Pilots fly into gates, and the arm ends suffer. Please design a soft shoe for them, 400 a year.

Datum: motor axis, x outward, z = 0 at the arm's underside. The arm is 3.5 mm thick. Its end has four lobes of radius 2.7 centred at (±3.7, ±3.5), with hollows of radius 3.3 between the lobes at each side. Inward it narrows from 7.4 mm at the axis to 5.2 at x = -15. Outward a spike goes from 4.2 mm wide at x = 3.7 to 1.2 at 11.8. Hollow corners have radius 2.2, the corners of the spike's tip 0.5. A 4.8 mm hole goes through the arm on the motor axis.

The motor sits on the arm's top face, which must stay free; its bell is 18.2 mm across. Four M2 screws come from below on a 9 mm circle, at 45 degrees to x, through flanged steel bushes 3.0 mm across and 1.0 mm long that bear on the arm. Dirt and water must get out. The craft weighs 190 g.

It has to give under a knock and spring back, so I choose TPU. Four hundred a year justify a simple two-plate mould, and the shape suits one: a shoe open at the top, whose pocket and holes all lie along the pull. TPU clings to upright mould walls, so the shoe's have 1° of draft, about 0.06 mm over 3.5 mm of height: the pocket widens towards its mouth, the outside narrows towards the floor. The holes are only 1 mm deep and stay straight.

The pocket follows the arm's end with 0.1 mm of play at the floor, which the draft opens to 0.16 mm, and a 0.3 mm lead-in at the mouth. Walls are 1.14 mm and stop flush with the arm's top, so the motor still sits on metal. The floor is 1.0 mm, the length of the bushes; their flanges hold it while the screws clamp steel against the arm. The bush holes are 3.0 mm.

The nose is the thickest part. It ends 15.3 mm from the axis, 6.2 mm beyond the bell, with 3.3 mm of TPU ahead of the spike. A 3 mm hole under the shaft lets dirt and water out. Outer edges are rounded by 0.5 mm.

CAD program (FreeCAD, mm):

```python
"""Tip guard. A shoe round the arm's end, flush with its top; the motor screws' bushes hold it by its floor."""

import math
import FreeCAD as App
import Part
from FreeCAD import Vector

LEAD_IN = 0.3
ARM_T = 3.5
ARM_TIP_W = 5.2
LOBE_U, LOBE_V, LOBE_R, WAIST_R = 3.7, 3.5, 2.7, 3.3  # the motor seat's four lobes, and the hollow between two
NECK_U, NECK_W, SPIKE_U, SPIKE_W, SPIKE_TIP_W = 15.0, 7.4, 11.8, 4.2, 1.2
SEAT_FILLET = 2.2
GUARD_WALL, GUARD_FLOOR, GUARD_PLAY, GUARD_ROUND, GUARD_DRAIN = 1.2, 1.0, 0.1, 0.5, 3.0
GUARD_NECK_U, GUARD_NOSE_U, GUARD_NOSE_W, GUARD_TIP_W, GUARD_TIP_R = 13.7, 15.3, 10.0, 5.2, 1.6
GUARD_DRAFT = 1.0  # degrees, on pocket and outside, to leave the mould
BUSH_D = 3.0
MOTOR_PCD = 9.0  # standard motor base: 4 x M2 on a 9 mm circle


def corner(line, r, side):
    """The disc (x, y, radius) that rounds a line's left (side -1) or right (side 1) end."""
    (x0, y0), (x1, y1) = line
    m = (y1 - y0) / (x1 - x0)
    x, y = line[1] if side > 0 else line[0]
    return (x - side * r, y - side * m * r - r * math.hypot(1, m), r)


def hollow(line, lobe, r, side):
    """The disc that fills the hollow corner of a line and a lobe, on the lobe's left or right; its radius is negative."""
    (x0, y0), (x1, y1) = line
    u, v, lobe_r = lobe
    m = (y1 - y0) / (x1 - x0)
    h = y0 + m * (u - x0) + r * math.hypot(1, m) - v
    x = (side * math.sqrt((lobe_r + r) ** 2 * (1 + m * m) - h * h) - m * h) / (1 + m * m)
    return (u + x, v + h + m * x, -r)


def seat_outline(grow=0.0, end_r=0.0, nose=None, nose_r=0.0):
    """The arm's end round the motor axis, x outward along the arm: the discs along its upper half."""
    rise = math.sqrt((LOBE_R + WAIST_R) ** 2 - LOBE_U ** 2)
    tip, neck, spike, point = (w / 2 + grow for w in (ARM_TIP_W, NECK_W, SPIKE_W, SPIKE_TIP_W))
    arm = ((-NECK_U, tip), (0, neck))
    if nose is None:
        nose = ((LOBE_U, spike), (SPIKE_U + grow, point))
        nose_r = 0.5 + grow
    inner = (-LOBE_U, LOBE_V, LOBE_R + grow)
    outer = (LOBE_U, LOBE_V, LOBE_R + grow)
    return [
        corner(arm, end_r, -1),
        hollow(arm, inner, SEAT_FILLET - grow, -1),
        inner,
        (0, LOBE_V + rise, grow - WAIST_R),
        outer,
        hollow(nose, outer, SEAT_FILLET - grow, 1),
        corner(nose, nose_r, 1),
    ]


def ring(outline, z, grow=0.0):
    """The closed wire at height z along an outline's discs and their mirror images, joined by tangents."""
    discs = [(Vector(x, y, z), r + grow) for x, y, r in outline]
    discs = discs + [(Vector(c.x, -c.y, z), r) for c, r in reversed(discs)]
    tangents = []
    for (c, r), (d, s) in zip(discs, discs[1:] + discs[:1]):
        along = d - c
        k = (r - s) / along.Length
        along.normalize()
        normal = along * k + Vector(-along.y, along.x, 0) * math.sqrt(max(0.0, 1 - k * k))
        start, end = c + normal * r, d + normal * s
        if start.distanceToPoint(end) < 1e-5:  # the discs touch
            end = start
        tangents.append((normal, start, end))
    edges = []
    for (c, r), before, after in zip(discs, tangents[-1:] + tangents[:-1], tangents):
        if r != 0:
            middle = c + (before[0] + after[0]).normalize() * r
            edges.append(Part.Arc(before[2], middle, after[1]).toShape())
        if after[1].distanceToPoint(after[2]) > 1e-5:
            edges.append(Part.LineSegment(after[1], after[2]).toShape())
    return Part.Wire(edges)


def motor_bolts():
    angles = [math.radians(45 + 90 * k) for k in range(4)]
    return [Vector(MOTOR_PCD / 2 * math.cos(a), MOTOR_PCD / 2 * math.sin(a), 0) for a in angles]


slope = math.tan(math.radians(GUARD_DRAFT))
mouth, pocket_top, pocket = (seat_outline(GUARD_PLAY + grow) for grow in (LEAD_IN, slope * (ARM_T - LEAD_IN), 0))
bolts = motor_bolts()

nose = ((0, GUARD_NOSE_W / 2), (GUARD_NOSE_U, GUARD_TIP_W / 2))
# the end's corners are cut off below; their rounding keeps the drafted outline smooth
plan = seat_outline(GUARD_PLAY + GUARD_WALL, 1.0, nose, GUARD_TIP_R)
guard = Part.makeLoft([ring(plan, -GUARD_FLOOR, -slope * (GUARD_FLOOR + ARM_T)), ring(plan, ARM_T)], True, True)
guard = guard.makeFillet(GUARD_ROUND, [e for e in guard.Edges if e.BoundBox.ZLength < 0.01])

arm_end = Part.makeBox(5, 20, 20, Vector(-GUARD_NECK_U - 5, -10, -10))
arm_end.rotate(Vector(-GUARD_NECK_U, 0, ARM_T), Vector(0, 1, 0), -GUARD_DRAFT)
guard = guard.cut(arm_end)

levels = ((0, pocket), (ARM_T - LEAD_IN, pocket_top), (ARM_T, mouth))
guard = guard.cut(Part.makeLoft([ring(outline, z) for z, outline in levels], True, True))

floor = Vector(0, 0, -GUARD_FLOOR)
guard = guard.cut(Part.makeCylinder(GUARD_DRAIN / 2, GUARD_FLOOR + ARM_T, floor))
for bolt in bolts:
    guard = guard.cut(Part.makeCylinder(BUSH_D / 2, GUARD_FLOOR + ARM_T, bolt + floor))

result = guard
Part.show(result)
```
